Two legs of a folding bed table have to move as one, and this bar joins them. It is also what the user takes hold of to swing them out.

The legs are bamboo, 32 mm wide and 12 mm thick. Their inner faces are 304 mm apart, with the bar's middle as datum. Sockets will be cut in those faces to suit your section, up to 8 mm deep, on the leg's centreline. The bar's position along the legs leaves room for up to 40 mm in that direction.

Someone may pull it at mid-length with 150 N, square to the legs, when they are already against their stops. It should also keep the pair from racking sideways. It will be handled daily, in dry rooms and damp tents, and should match the legs. Quantity: 40,000 a year.

A plain bar does this job. I make it of laminated bamboo, 25 mm along the legs and 10 mm across them, so that the deeper side resists racking.

The pull acts across the thin side. Taken as simply supported, the bar sees 150 N x 304 mm / 4 = 11.4 N m, or about 31 MPa with its rounded edges, against at least 85 MPa for the material.

Its length is 320 mm: 304 mm between the legs and 8 mm in each socket. The whole section enters the leg, so there is no tenon to cut, and the socket floors set the distance between the legs.

All four long edges have a 4 mm radius. This is comfortable in the hand and lets the ends fit sockets cut with a round cutter. The bar is planed with these edges and sawn to length. Clear lacquer covers it except where it is glued.

The part in CadQuery (millimetres):

```python
"""Stretcher. Along z, about its middle."""

import cadquery as cq

APRON_W = 354
RAIL_T = 12
LEG_T = 12
STRETCHER_W = 25
STRETCHER_T = 10
STRETCHER_EDGE_R = 4
MORTISE_DEPTH = 8  # takes the stretcher's whole section, and its floor sets the frame's width
FLANGE_T = 1
LEG_OUTER_Y = APRON_W / 2 - RAIL_T - FLANGE_T
LEG_INNER_Y = LEG_OUTER_Y - LEG_T
STRETCHER_L = 2 * (LEG_INNER_Y + MORTISE_DEPTH)

result = (
    cq.Workplane("XY")
    .box(STRETCHER_W, STRETCHER_T, STRETCHER_L)
    .edges("|Z")
    .fillet(STRETCHER_EDGE_R)
)
```
